This is the lower end of a glue valve: it holds the seat seal and leads silicone at up to 6 bar to a Luer adapter. All depths are from the underside of the 22 mm valve body, which has an M16 x 1 male thread from 2 to 10 mm, a 13.95 mm nose to 16.8 mm and a 10 mm pilot to 17.9 mm; a lip seal 9 mm across and 2 mm thick is held under the pilot, an 11 x 1.5 O-ring goes round it, and a 3.96 mm needle reaches down to 25.5 mm. The adapter has an M6 stud 9 mm long, threaded for 6 mm and then 4.8 mm wide, sealed at its end by a 3 x 1 O-ring; the assembled valve must lift out through a 22.02 mm clamp, glue must stay out of both threads, and 400 a year are wanted.

Turned 303 stainless stands up to glue and to cleaning. The seat and the socket are cut in one chucking, so the seal lies true to the thread.

- **Upper end.** The socket's floor is 18 mm deep. That leaves 1.2 mm under the nose for the 1.5 mm O-ring, a squeeze of 20%, ahead of the thread. The seal lies in a 9 mm recess 2 mm deeper, with 0.1 mm under the pilot.
- **Throat.** It is 6 mm wide and 27 mm deep, which clears the open needle by 1.5 mm. A 2 mm bore leads on.
- **Lower end.** The hole for the adapter is 9.8 mm deep, so its 1 mm ring is squeezed into 0.8 mm. This depth is held to 0.03 mm either way, because a small error changes the squeeze a lot.
- **Outside.** A diameter of 21.8 mm passes the clamp. Two flats, 19 mm apart, take a spanner beside the throat, where the wall is thick.

The model, in CadQuery:

```python
"""Nozzle."""

import cadquery as cq

BODY_D = 22
SPIGOT_D = 16
SOCKET_D, SOCKET_THREAD, SOCKET_CORE, SOCKET_FLOOR = 14, 12, 14, 18
SEAL_D = 9
SEAL_L = 2
NOZZLE_D, NOZZLE_L, NOZZLE_CONE, NOZZLE_END, NOZZLE_FLATS, FLATS_Z = BODY_D - 0.2, 47, 10, 10, 19, (-30, -20)
THROAT_D, THROAT_Z, OUTLET_D = 6, -27, 2
LUER_DEPTH = 7.5
LUER_FLOOR = 9.8


def disc(d, z0, z1):
    return cq.Workplane("XY", origin=(0, 0, z0)).circle(d / 2).extrude(z1 - z0)


def turned(profile):
    """Revolves (diameter, z) points about z."""
    points = [(d / 2, z) for d, z in profile]
    return cq.Workplane("XZ").polyline(points).close().revolve(360, (0, 0, 0), (0, 1, 0))


flats = (
    cq.Workplane("XY", origin=(0, 0, sum(FLATS_Z) / 2))
    .rarray(1, NOZZLE_D + NOZZLE_FLATS / 2, 1, 2)
    .box(2 * NOZZLE_D, NOZZLE_D - NOZZLE_FLATS / 2, FLATS_Z[1] - FLATS_Z[0])
)

nozzle = (
    turned([(0, 0), (0, -NOZZLE_L), (NOZZLE_END, -NOZZLE_L), (NOZZLE_D, NOZZLE_CONE - NOZZLE_L), (NOZZLE_D, -0.5), (NOZZLE_D - 1, 0)])
    .cut(disc(SPIGOT_D, -SOCKET_THREAD, 0))
    .cut(turned([(0, 0), (0, -SOCKET_FLOOR), (SOCKET_D, -SOCKET_FLOOR), (SOCKET_D, -SOCKET_CORE - 0.5), (SPIGOT_D - 1, -SOCKET_CORE), (SPIGOT_D - 1, 0)]))
    .cut(disc(SEAL_D, -SOCKET_FLOOR - SEAL_L, 0))
    .cut(disc(THROAT_D, THROAT_Z, 0))
    .cut(disc(OUTLET_D, -NOZZLE_L, 0))
    .cut(disc(6, -NOZZLE_L, LUER_DEPTH - NOZZLE_L))
    .cut(disc(5, -NOZZLE_L, LUER_FLOOR - NOZZLE_L))
    .cut(flats)
)

result = nozzle
```
